Three air lines (vacuum, blow-off at 2 bar, sensing) must leave the sealed body of a picking robot at one point. This part carries them through the wall.
- The wall has an M24 × 1.5 thread, 12 deep, under a flat seat. The wall's inner face is left as cast.
- A bonded sealing washer, 24.7 × 32 × 2, lies on the seat.
- Each line has an M5 push-in fitting inside and another outside. Fittings are 10 across, have a 4 mm stem and are driven through their own bore.
- The lines stay separate.
- The outside is washed daily.
- 200 a year.

One threaded plug with three ways needs only one seal in the wall. It is turned from 6061 bar, which is light and takes black anodising against the wash water.

The ways lie on a 13 circle. That sets neighbouring fittings 11.3 apart, so their 10 mm bodies clear by 1.3. Together they span 23, more than the 22.4 core of the wall's thread, so the inner three are screwed in after the plug. Each way is a 4.2 hole right through, tapped M5 for 7 mm from both ends.

The shoulder is 34 across and covers the 32 washer. Below it the shank is 16 long, which passes washer and wall and stands 2 proud inside. A shank of 14 would end flush, which is too short for a cast wall: where it comes out 0.5 thicker, the shank's end is sunk by 0.5, and the inner fittings, too wide for the thread's core, stop on the wall and don't seal on the plug. A cast wall can come out more than 1 thicker, so 15 isn't sure to be enough either. A relief groove under the shoulder lets the thread run out, so the shoulder seats fully. Two flats, 30 apart at the top, take a spanner. The head stands 30 high.

CAD program (CadQuery, mm):

```python
"""Air outlet."""

import math
import cadquery as cq

ARM_BEARINGS = (180, 300, 60)
OUTLET_THREAD = 24
OUTLET_CIRCLE = 13
OUTLET_DIAMETER, OUTLET_HEIGHT, OUTLET_FOOT, OUTLET_FLATS, OUTLET_FLATS_HEIGHT, OUTLET_THREAD_DEPTH = 34, 30, -16, 30, 10, 7  # the foot stands 2 proud of the wall's cast inner face, so that the fittings seal on it
AIR_OUTLET = [
    (0, OUTLET_FOOT),
    (OUTLET_THREAD / 2 - 1, OUTLET_FOOT),
    (OUTLET_THREAD / 2, OUTLET_FOOT + 1),
    (OUTLET_THREAD / 2, 0),
    (OUTLET_DIAMETER / 2, 0),
    (OUTLET_DIAMETER / 2, OUTLET_HEIGHT - 2),
    (OUTLET_DIAMETER / 2 - 2, OUTLET_HEIGHT),
    (0, OUTLET_HEIGHT),
]
OUTLET_RELIEF = (21.6, -3, 0)


def groove(diameter, start, end):
    """A groove in an outside diameter."""
    return (
        cq.Workplane("XZ")
        .moveTo(diameter / 2, start)
        .rect(4, end - start, centered=False)
        .revolve(360, (0, 0), (0, 1))
    )


def polar(radius, angle):
    return radius * math.cos(math.radians(angle)), radius * math.sin(math.radians(angle))


OUTLET_HOLES = [polar(OUTLET_CIRCLE / 2, a) for a in ARM_BEARINGS]

top = cq.Workplane("XY", origin=(0, 0, OUTLET_HEIGHT))
foot = cq.Workplane("XY", origin=(0, 0, OUTLET_FOOT))

outlet = (
    cq.Workplane("XZ")
    .polyline(AIR_OUTLET)
    .close()
    .revolve(360, (0, 0), (0, 1))
    .cut(groove(*OUTLET_RELIEF))
    .copyWorkplane(top)
    .pushPoints(OUTLET_HOLES)
    .cboreHole(4.2, 5, OUTLET_THREAD_DEPTH)
    .copyWorkplane(foot)
    .pushPoints(OUTLET_HOLES)
    .circle(5 / 2)
    .cutBlind(OUTLET_THREAD_DEPTH)
    .copyWorkplane(top)
    .pushPoints([(OUTLET_FLATS / 2 + 2, 0), (-OUTLET_FLATS / 2 - 2, 0)])
    .rect(4, OUTLET_DIAMETER)
    .cutBlind(-OUTLET_FLATS_HEIGHT)
)

result = outlet
```
